The mains cord of a power module should lie tidily on the module's handle, not hang from its plug.

- Cord: up to 8 mm thick, laid in by hand without tools, running fore and aft or crosswise.
- It sits on a tray of 1 mm steel, which may be pierced and countersunk. Nothing may stand out below the tray.
- Take the middle of the unit's front edge as datum. The tray has a window 52.4 wide, centred, whose front edge lies 13 mm behind the datum and whose rear edge lies 26 behind.
- A tug on the cord: 50 N forward.
- It is beside mains parts, so it must be flame-retardant. Hands and cord rub on it.
- Black; 100,000 a year.

Two cord directions call for two kinds of hook. At each side a wall 1.8 mm thick ends in a lip that points inward, with 8.5 mm of height below it, for a cord running fore and aft. Between them stands a hook 11 mm wide that overhangs to the rear, over about two thirds of an 8 mm cord lying across. Gaps of 13 mm between the lips and the middle hook let the cord in.

All three stand on one 1.5 mm floor, so this is a single moulding in PC-ABS V0. Walls are drafted 0.7 degrees, and the middle hook is cored from behind to keep its sides and top near 1.8; its front is 2.5.

Three 3 mm pegs pass through the tray and are staked into countersinks, flush below. They share a tug: 50 / 21.2 mm² = 2.4 MPa in shear. Two keys drop into the window, 0.2 mm behind its front edge, and take over the forward push if the pegs yield that far. The keys are only 0.9 deep and hold nothing down, so the pegs must stay whole: a tug 5.5 mm above the tray tips the hooks about their front edge, 7.5 ahead of the pegs, and pulls these with 50 x 5.5 / 7.5 = 37 N, or 1.7 MPa. A slide from below forms keys and pegs.

The model, in FreeCAD:

```python
"""Cord hooks. Two lipped side hooks and an overhanging middle one on a floor; pegs, staked flush, hold it down and take the pull, and keys in the tray's window back them up against the pull."""

import math

import FreeCAD as App
import Part
from FreeCAD import Vector

T = 1
WINDOW_Y = -14.5
WINDOW = (57.5, 13)
HOOK_Y = -34
HOOK_W = 52
HOOK_L = 24.5
HOOK_H = 11.8
HOOK_R = 1.2
HOOK_NOSE = 2.5
HOOK_WALL, HOOK_FLOOR, HOOK_LIP, HOOK_MID, HOOK_TOP_L, HOOK_POST, DRAFT = 1.8, 1.5, 7.5, 11, 12, 3.5, 0.7
HOOK_PEGS, HOOK_PEG, HOOK_PEG_HEAD, HOOK_PEG_L = [(k * (HOOK_W / 2 - 4.5), 7.5) for k in (-1, 0, 1)], 3, 4.5, 1.45


def block(x0, x1, y0, y1, z0, z1):
    return Part.makeBox(x1 - x0, y1 - y0, z1 - z0, Vector(x0, y0, z0))


def prism(points, half_width):
    """Extrude a (y, z) polygon along x, half_width to each side."""
    corners = [Vector(-half_width, y, z) for y, z in points]
    return Part.Face(Part.makePolygon(corners + corners[:1])).extrude(Vector(2 * half_width, 0, 0))


def x_edges(shape, y):
    """The edges of a shape that run along x at the given y."""
    return [
        e for e in shape.Edges
        if abs(e.tangentAt(e.FirstParameter).x) > 0.99 and abs(e.CenterOfMass.y - y) < 1e-4
    ]


def outline(profile, y, inset=0):
    """Wire at y through square corners (x, z, radius), counter-clockwise in x and z; a positive inset shrinks it."""
    points = [Vector(u, y, v) for u, v, r in profile]
    corners = []
    for i, (u, v, r) in enumerate(profile):
        back = (points[i - 1] - points[i]).normalize()
        ahead = (points[(i + 1) % len(points)] - points[i]).normalize()
        turn = 1 if back.z * ahead.x - back.x * ahead.z > 0 else -1
        corner = points[i] + (back + ahead) * (turn * inset)
        if r:
            r -= turn * inset
        middle = corner + (back + ahead) * (r * (1 - math.sqrt(0.5)))
        corners.append((corner + back * r, middle, corner + ahead * r, r))

    edges = []
    for i, (start, middle, end, r) in enumerate(corners):
        edges.append(Part.LineSegment(corners[i - 1][2], start).toShape())
        if r:
            edges.append(Part.Arc(start, middle, end).toShape())
    return Part.Wire(edges)


def drafted(profile, length, taper):
    """Extrude a profile along +y from HOOK_NOSE; a positive taper narrows it."""
    inset = length * math.tan(math.radians(taper))
    return Part.makeLoft([outline(profile, HOOK_NOSE), outline(profile, HOOK_NOSE + length, inset)], True)


staked = True

x, floor_l = HOOK_W / 2, WINDOW_Y - WINDOW[1] / 2 - HOOK_Y

noses = block(HOOK_R - x, x - HOOK_R, 0, HOOK_L, 0, HOOK_FLOOR).fuse(
    block(HOOK_R - x, x - HOOK_R, HOOK_R, HOOK_L, 0, HOOK_H / 2)
)
for middle, width, crown in ((HOOK_LIP / 2 - x, HOOK_LIP, 1.5), (0, HOOK_MID, HOOK_NOSE), (x - HOOK_LIP / 2, HOOK_LIP, 1.5)):
    post = block(middle - width / 2, middle + width / 2, 0, 4 * HOOK_NOSE, -4, HOOK_H)
    post = post.makeFillet(crown, x_edges(post, 0))
    sides = [f for f in post.Faces if abs(f.normalAt(0, 0).x) > 0.99]
    post = post.makeFillet(HOOK_R, [e for f in sides for e in f.Edges if e.CenterOfMass.y < 4 * HOOK_NOSE - 1])
    noses = noses.fuse(post)
noses = noses.removeSplitter()

half = [
    (x, -1, 0),
    (x, HOOK_H, HOOK_R),
    (x - HOOK_LIP, HOOK_H, HOOK_R),
    (x - HOOK_LIP, HOOK_H - HOOK_WALL, 0),
    (x - HOOK_WALL, HOOK_H - HOOK_WALL, HOOK_R),
    (x - HOOK_WALL, HOOK_FLOOR, HOOK_R),
    (HOOK_MID / 2, HOOK_FLOOR, HOOK_R),
    (HOOK_MID / 2, HOOK_H, HOOK_R),
]
section = half + [(-u, v, r) for u, v, r in reversed(half)]

front = Part.Face(outline(section, HOOK_NOSE)).extrude(Vector(0, -HOOK_NOSE, 0))
hooks = front.common(noses).fuse(drafted(section, HOOK_L - HOOK_NOSE, DRAFT))

side = prism(
    [(-1, 0), (HOOK_L, 0), (HOOK_L - 0.6, 1.4), (18.4, 1.5), (HOOK_TOP_L + 0.4, 7.6), (HOOK_TOP_L, HOOK_H + 0.1), (-1, HOOK_H + 0.1)],
    x + 1,
)
side = side.makeFillet(HOOK_R, x_edges(side, HOOK_TOP_L))
hooks = hooks.common(side)

throat = prism(
    [(HOOK_POST, HOOK_FLOOR - 0.1), (HOOK_L, HOOK_FLOOR - 0.4), (HOOK_L, HOOK_H), (HOOK_TOP_L + 0.5, HOOK_H - 0.8), (HOOK_POST, 6)],
    HOOK_MID / 2 + 2,
)
throat = throat.makeFillet(HOOK_R, x_edges(throat, HOOK_POST))
hooks = hooks.cut(throat)

# the middle hook is cored from behind
u = HOOK_MID / 2 - HOOK_WALL
hollow = [
    (-u, HOOK_FLOOR, HOOK_R),
    (u, HOOK_FLOOR, HOOK_R),
    (u, HOOK_H - HOOK_WALL, HOOK_R),
    (-u, HOOK_H - HOOK_WALL, HOOK_R),
]
hooks = hooks.cut(drafted(hollow, HOOK_TOP_L, -DRAFT))
hooks = hooks.cut(block(-x + HOOK_WALL, x - HOOK_WALL, floor_l, HOOK_L, 0, HOOK_H / 2))

for way in (1, -1):
    key_x, key_y = way * (x - 0.9), floor_l + 3.2
    hooks = hooks.fuse(block(key_x - 0.55, key_x + 0.55, key_y - 3, key_y + 3, -(T - 0.1), 0))

peg_l = T if staked else HOOK_PEG_L
for peg_x, peg_y in HOOK_PEGS:
    peg = Part.makeCylinder(HOOK_PEG / 2, peg_l, Vector(peg_x, peg_y, -peg_l))
    if staked:
        head = Part.makeCone(HOOK_PEG_HEAD / 2, HOOK_PEG / 2, (HOOK_PEG_HEAD - HOOK_PEG) / 2, Vector(peg_x, peg_y, -T))
        peg = peg.fuse(head)
    hooks = hooks.fuse(peg)

result = hooks.removeSplitter()
Part.show(result)
```
